Four push keys sit at the back of a waterproof robot, and a finger must reach the switches through two walls. You design the piece in between. It works wet, outside the seal, and it may not fall out. That makes 80,000 a year.

Measure outward from the inner wall's inside face. That wall is 1.8 mm thick, with 6.8 mm holes at 11 mm pitch. The outer wall runs from 8.5 to 10.5 mm, with 7.0 mm holes that lean 8 degrees to the key's axis and are centred on it half way through. The key should stand just proud of the outer wall, even when pressed.

Behind the inner wall a silicone seal presents a soft pad, 5 mm across, 0.7 mm behind the datum. Push it back by 0.2 mm at rest. A press takes up to 3 N over 0.5 mm, and the switch's button lies on the key's axis. The piece is fitted from inside, before the seal.

Fitted from inside and not to fall out: that calls for a flange. It is 8 mm across and 0.9 mm thick, too big for the 6.8 mm hole. Resting against the inner wall, it also sets the pad's 0.2 mm of preload.

The cap is moulded in ABS, parted on the flange. Its stem tapers from 6.4 mm at the flange to 6.2 mm at the tip. It passes both walls, and the two holes together keep it from tilting. In the outer hole the lean uses up 0.14 mm at each end, and more than 0.2 mm stays free.

The tip stands 11.4 mm out, 0.9 mm proud of the outer wall and 0.4 mm when pressed. Its edge is rounded by 0.7 mm.

A solid stem would be thick and could sink, so it is hollow with 1.1 mm walls. A slim post down the middle, 1.3 mm at its end, puts the finger's force on the axis, over the switch.

The model, in build123d:

```python
"""Key cap. z points outward along the key's axis; the inner wall's inside face, the brief's datum, lies at z = KEY_PANEL (4.3)."""

import math
from build123d import *

def tan(degrees):
    return math.tan(math.radians(degrees))


DRAFT = 1
PIN_DRAFT = 0.6
KEY_PANEL = 4.3
KEY_TOP = 15.7
KEY_D = 6.4
KEY_FLANGE_D = 8
KEY_FLANGE_T = 0.9
KEY_WALL = 1.1
KEY_POST_D = 1.7
ON_FLOOR = (Align.CENTER, Align.CENTER, Align.MIN)


def posts(places, root, tip, d, draft=DRAFT, mode=Mode.ADD):
    """Round bosses or core pins along z, d across at the tip and growing toward the root."""
    grown = d / 2 + abs(tip - root) * tan(draft)
    with Locations(*[(x, y, min(root, tip)) for x, y in places]):
        if draft:
            Cone(*((grown, d / 2) if root < tip else (d / 2, grown)), abs(tip - root), align=ON_FLOOR, mode=mode)
        else:
            Cylinder(d / 2, abs(tip - root), align=ON_FLOOR, mode=mode)


base = KEY_PANEL - KEY_FLANGE_T
with BuildPart() as cap:
    posts([(0, 0)], KEY_PANEL, KEY_TOP, KEY_D - 0.2, PIN_DRAFT)
    fillet(cap.edges().group_by(Axis.Z)[-1], 0.7)
    posts([(0, 0)], base, KEY_PANEL, KEY_FLANGE_D, 0)
    posts([(0, 0)], base, KEY_TOP - KEY_WALL - 0.2, KEY_D - 2 * KEY_WALL - 0.2, PIN_DRAFT, Mode.SUBTRACT)
    posts([(0, 0)], KEY_TOP - KEY_WALL, base, KEY_POST_D - 0.4, PIN_DRAFT)  # bears on the switch through the seal's pad

result = cap.part
```
